A servo motor's power receptacle needs a raised base, so that its leads can turn down into the motor. Please design that base, for 30,000 motors a year.

Take the flat pad on the motor's frame as zero. The pad has four counterbores, 5.3 mm across and 1 mm deep, at 29.4 mm spacing, each with an M3 thread below. An earth screw's head rises 3.9 mm above the pad, inside the base. The receptacle has a 38 mm square flange with the same four holes; its back is 24 mm across, and with its solder cups reaches 8 mm down. The leads are 2 mm thick and bend at a 6.5 mm radius. Their 17 × 7 mm plug is passed through the base.

Rubber gaskets 1 mm thick lie above and below. The receptacle must be earthed to the frame through the base, and may stand up to 30 mm above the pad. It gets hosed down.

The base is a hollow square, pressure die-cast in A380, with walls of about 3.5 mm and draft inside and out.

Its height is 14.6 mm. With both gaskets squeezed to 0.8, the receptacle stands 16.2 mm above the pad. Its cups take 8 mm of that, which leaves 8.2 for the 6.5 mm bends, and 4.3 over the earth screw's head.

Four corner bosses have 3.4 mm holes, so the receptacle's own M3 screws clamp the whole pile to the frame. Under each boss, a foot 5.2 mm across and 1.8 long passes through the gasket into its counterbore. The feet locate the block before any screw is in, stop the squeeze at a fifth, and carry the earth. Bosses 0.8 mm high stop the squeeze and carry the earth under the receptacle, which its screws locate.

From wall to wall, the opening is about 31 mm wide at its narrowest, with about 19 mm between neighbouring bosses, so the plug and a screwdriver pass.

The part in CadQuery (millimetres):

```python
"""Connector block. Z is up; z = 0 is its underside, 0.8 above the frame's pad, and the feet reach below it."""

import cadquery as cq

SHORT_DRAFT = 3
SHELL_HOLES = 29.4
BLOCK, BLOCK_H, BLOCK_WALL, BLOCK_R, BLOCK_CROWN, BLOCK_BOSS_D = 38, 14.6, 3, 2.5, 0.3, 9.4
FOOT_D = 5.2
FOOT_SUNK = 1
GASKET_GAP = 0.8
M3_CLEAR = 3.4


def corners(x, y):
    return [(x, y), (-x, y), (-x, -y), (x, -y)]


SHELL_CORNERS = corners(SHELL_HOLES / 2, SHELL_HOLES / 2)


def boss_room(width, length, boss):
    """The room inside a receptacle's four screw bosses."""
    return (
        cq.Sketch()
        .rect(width, length)
        .push(SHELL_CORNERS)
        .circle(boss / 2, mode="s")
        .clean()
        .reset()
        .vertices()
        .fillet(2)
        .reset()
    )


def stop_bosses(workplane, height):
    """They stand on a gasket's face, round the screws."""
    return workplane.pushPoints(SHELL_CORNERS).circle(FOOT_D / 2).extrude(height, taper=SHORT_DRAFT)


def block_opening():
    return boss_room(BLOCK - 2 * BLOCK_WALL, BLOCK - 2 * BLOCK_WALL, BLOCK_BOSS_D)


def block_room():
    return cq.Workplane("XY").placeSketch(block_opening()).extrude(BLOCK_H, taper=2.5)


def cast_block():
    half = BLOCK / 2 + 0.3
    outline = (
        cq.Sketch()
        .polygon([
            (half, half), (0, half + BLOCK_CROWN), (-half, half),
            (-half, -half), (0, -half - BLOCK_CROWN), (half, -half), (half, half),
        ])
        .vertices("<X or >X")
        .fillet(BLOCK_R)
        .reset()
    )
    return (
        cq.Workplane("XY")
        .placeSketch(outline)
        .extrude(BLOCK_H, taper=1.2)
        .cut(block_room())
        .union(stop_bosses(cq.Workplane("YX"), GASKET_GAP + FOOT_SUNK))
        .union(stop_bosses(cq.Workplane("XY", origin=(0, 0, BLOCK_H)), GASKET_GAP))
    )


screw_holes = (
    cq.Workplane("XY")
    .pushPoints(SHELL_CORNERS)
    .circle(M3_CLEAR / 2)
    .extrude(1.5 * BLOCK_H, both=True)
)

result = cast_block().cut(screw_holes)
```
